On the right flank of a robotic mower's floating shell, a panel closes the side from the front bumper to above the drive wheel. One per mower, 15,000 a year.

Positions are (x, y, z): from the drive axle toward the tail, from the centreline to the right, from the lawn up.

The top cover holds it by 3.9 mm screws from below, with boss mouths at (-142, 226, 172) and (118, 212, 238). The nose holds it at (-296, 197, 104) and (-250, 198, 104), with a trim between. Seen from the side, the cover's edge runs through x, z = (-166, 176), (-1, 185), (20, 227) and (146, 251). The front bumper ends at x -341 at the bottom.

The wheel is 250 mm across, on an axle at z 125, and its face reaches y 242 up to 71 mm from the axle. Beside it the shell moves up to 9 mm sideways. The skirt must end 55 mm above the lawn, and the shell may be 600 mm wide. Expect sun, wet grass and scrapes along walls.

Four screws, three levels and a moving wheel behind: these shape the panel. It is moulded in ASA, which keeps its colour in the sun, with 3.5 mm walls, thinner toward the lower edge.

At its widest it stands about 273 mm from the centreline. Beside the wheel, its innermost edge comes within about 10 mm of the wheel's face, just over the 9 mm of float.

The lower edge follows the skirt at 55 mm, then climbs from x -144 to z 227 at x 165. This opens the lower and rear part of the wheel, so clippings fall out.

Flat facets meet at rounded edges. Along skirt and arch the surface turns inward by 9°, which draws the lower edge away from walls. The inside does not follow, as it would then lock on the mould's core, so the wall thins to about 1.6 mm at the skirt's edge and 1.3 mm at the arch's. This edge is the panel's weak spot; the crease above the skirt's edge, still 3.5 mm thick, stands 1 mm further out and takes the scrapes.

At the two upper screws, a shelf under the cover is sunk into a cup. The cover's boss stands on the cup's 3.5 mm floor, and a short screw goes up through it. A flange along the seam stiffens the edge that meets the cover.

The model, in FreeCAD:

```python
"""Right side panel."""

import FreeCAD as App
import Part
from FreeCAD import Vector
from math import copysign, cos, radians, sin, tan

WALL = 3.5
DRAFT = 1.0
FENDER = (12, (-153, -232, 176, 28, 41), (-131, -255, 177, 62, 31), (-55, -263, 180, 91, 6), (-300, -255, 67, 79, 3), (-200, -273, 70, 90, 4),
          (98, -250, 236, 111, 24), (159, -206, 229, 136, 38), (178, -170, 225, 168, 6), (0, 0, 280, 0, 90), (0, -110, 200, 270, 3), (0, 0, 20, 0, -90))
SILL = (5, (-300, -255, 67, 79, 3), (-274, -256, 84, 76, 22), (-275, -242, 100, 78, 62), (0, 0, 104, 0, 90),
        (-200, -273, 70, 90, 4), (-380, 0, 0, 0, 2), (-150, 0, 0, 180, 2), (0, 0, 20, 0, -90))
SKIRT = 55
SILL_TOP = 104
BAND_TOP = 113
BAND_END = ((-341, SKIRT), (-346, 79), (-398, BAND_TOP))
SILL_SEAM = (*BAND_END[:2], (-333, SILL_TOP), (-335, 130))
COVER_SEAM = ((-166, 176), (-1, 185), (20, 227), (146, 251), (173, 233), (182, 243))
ARCH = ((-144, SKIRT), (-126, 61), (18, 172), (38, 205), (165, 227))
TAIL_SEAM = 172
CREASE, BEVEL = ((-350, 67), (-141, 67), (9, 183), (40, 183)), 9  # below this line the side panel is bevelled inward by so many degrees
SILL_HOLE = ((-400, -196), (-310, -190), (-238, -191), (-160, -204), (-100, -214), (60, -214), (100, -TAIL_SEAM), (260, -TAIL_SEAM))
BIG = (3.9, 3.12, 4.4, 7.8)
SILL_SCREWS = ((-296, -197, SILL_TOP), (-250, -198, SILL_TOP))
PANEL_SCREWS = ((-142, -226, 172), (118, -212, 238))
AXLE_Z = 125


def mirrored(half):
    """The whole outline of a plan whose left half is given from front to back."""
    return [*half, *((x, -y) for x, y in reversed(half) if y)]


def facet(x, y, z, turn, lean):
    """A point on a facet and its outward normal."""
    t, n = radians(turn), radians(lean)
    return Vector(x, y, z), Vector(-cos(n) * cos(t), -cos(n) * sin(t), sin(n))


def behind(solid, point, normal):
    """What is left of a solid behind a plane."""
    beyond = Part.makeBox(4000, 4000, 4000, Vector(-2000, -2000, 0))
    beyond.Placement = App.Placement(point, App.Rotation(Vector(0, 0, 1), normal))
    return solid.cut(beyond)


def faceted(body, inset=0.0):
    """A block trimmed to its facets, with all edges rounded; inset takes that much off all round."""
    radius, *facets = body
    solid = Part.makeBox(1000, 800, 600, Vector(-650, -400, -100))
    for f in facets:
        point, normal = facet(*f)
        solid = behind(solid, point - normal * radius, normal).Solids[0]
    return solid.makeOffsetShape(radius - inset, 0.0001)


def rounded(corners, radius=0.0, inset=0.0):
    """A polygon with round convex corners, drawn in by inset."""
    points = [Vector(x, y, 0) for x, y in corners]
    way = copysign(1, sum(a.cross(b).z for a, b in zip(points, points[1:] + points[:1])))
    arcs = []
    for before, corner, after in zip(points[-1:] + points, points, points[1:] + points[:1]):
        a, b = (corner - before).normalize(), (after - corner).normalize()
        na, nb = (Vector(-v.y, v.x, 0) * way for v in (a, b))
        mitre = (na + nb) * (1 / (1 + na.dot(nb)))
        if radius:
            centre, r = corner + mitre * radius, radius - inset
            arcs.append((centre - na * r, centre - Vector(mitre).normalize() * r, centre - nb * r))
        else:
            arcs.append((corner + mitre * inset,))
    if not radius:
        outline = [arc[0] for arc in arcs]
        return Part.makePolygon(outline + outline[:1])
    edges = []
    for arc, following in zip(arcs, arcs[1:] + arcs[:1]):
        edges.append(Part.Arc(*arc).toShape())
        edges.append(Part.LineSegment(arc[-1], following[0]).toShape())
    return Part.Wire(edges)


def drafted(corners, z0, z1, radius=0.0, draft=DRAFT, inset=0.0):
    """A plan at z0 that narrows by its draft on the way to z1."""
    start = rounded(corners, radius, inset).translated(Vector(0, 0, z0))
    end = rounded(corners, radius, inset + abs(z1 - z0) * tan(radians(draft))).translated(Vector(0, 0, z1))
    return Part.makeLoft([start, end], True, True)


def oblong(x0, x1, y0, y1):
    return [(x0, y0), (x1, y0), (x1, y1), (x0, y1)]


def across(outline, y0=-300, y1=300, inset=0.0):
    """A side outline (x, z), drawn through from y0 to y1."""
    wire = rounded(outline, 0, inset).rotated(Vector(0, 0, 0), Vector(1, 0, 0), 90).translated(Vector(0, y0, 0))
    return Part.Face(wire).extrude(Vector(0, y1 - y0, 0))


def well(x, y, seat, root, wall=0.0, screw=BIG):
    """A cup, open above, whose floor meets the cover's screw boss: its outside, or with wall the room in it."""
    r, h = (2 * screw[0] + 7.4 - 1.5 * wall) / 2, root - seat - wall
    return Part.makeCone(r, r + h * tan(radians(1.5)), h, Vector(x, y, seat + wall))


def holes(spots, screw=BIG, reach=4):
    return [Part.makeCylinder(screw[2] / 2, 2 * reach, Vector(x, y, z - reach)) for x, y, z in spots]


def block(x0, x1, y0, y1, z0, z1):
    return Part.makeBox(x1 - x0, y1 - y0, z1 - z0, Vector(x0, y0, z0))


BELOW_COVER = [(-400, 0), (-400, 163), *COVER_SEAM, (260, COVER_SEAM[-1][1]), (260, 0)]
BELOW_ARCH = [(-600, 0), (-600, SKIRT), *ARCH, (260, 229), (260, 0)]
AHEAD_OF_SILL = [(-600, 0), (-330, 0), *SILL_SEAM, (-347, 300), (-600, 300)]


def flank(inset=0.0):
    """The left fender and sill."""
    both = faceted(FENDER, inset).fuse(faceted(SILL, inset)).removeSplitter()
    return behind(both, Vector(0, -150, 0), Vector(0, 1, 0))


def bevel(on, start, end, angle):
    """The plane that leaves a facet of the left side at a line (x, z) and dips in below it."""
    p, n = facet(*on)
    a, b = (Vector(x, p.y - (n.x * (x - p.x) + n.z * (z - p.z)) / n.y, z) for x, z in (start, end))
    return a, App.Rotation(b - a, angle).multVec(n)


def panel_bevels():
    """What the bevels along the skirt and the wheel arch take off the left side panel."""
    fender, sill, side = FENDER[3:6]
    room = kept = block(CREASE[0][0], CREASE[-1][0], -290, -225, SKIRT - 1, CREASE[-1][1] + 2)
    for on, k in ((sill, 0), (side, 0), (side, 1), (fender, 1)):
        kept = behind(kept, *bevel(on, *CREASE[k:k + 2], BEVEL))
    rear = behind(room, *bevel(fender, *CREASE[2:], BEVEL + 3))
    rear = behind(rear, Vector(0, 0, AXLE_Z), Vector(0, 0, -1))
    return room.cut(kept).cut(rear)


def make_left_side_panel():
    (x0, y0, _), (x1, y1, _) = PANEL_SCREWS
    tabs = [drafted(corners, 270, 160, 6, inset=-1) for corners in (oblong(x0 - 60, x0 + 11, y0 - 60, y0 + 11), oblong(x1 - 11, x1 + 80, y1 - 60, y1 + 11))]
    below = across(BELOW_COVER, inset=WALL)

    room = flank(WALL)
    for tab in tabs:
        room = room.cut(tab.cut(below))
    room = room.cut(block(x0, 200, -300, -160, 160, 270).cut(faceted(FENDER, WALL + 5)).cut(below))  # a flange along the seam
    for x, y, z in PANEL_SCREWS:
        room = room.cut(well(x, y, z - WALL, z + 14))
    room = room.removeSplitter()

    part = flank().cut(room)
    part = part.common(across(BELOW_COVER))
    part = part.cut(across(BELOW_ARCH)).cut(across(AHEAD_OF_SILL))
    part = part.cut(panel_bevels())
    part = part.cut(drafted(mirrored(SILL_HOLE), 90, 270, 0, 0.6))
    for x, y, z in PANEL_SCREWS:
        part = part.cut(well(x, y, z - WALL, z + 14, WALL))
    for hole in holes(SILL_SCREWS + PANEL_SCREWS):
        part = part.cut(hole)
    return part.removeSplitter()


result = make_left_side_panel().mirror(Vector(0, 0, 0), Vector(0, 1, 0))
Part.show(result)
```
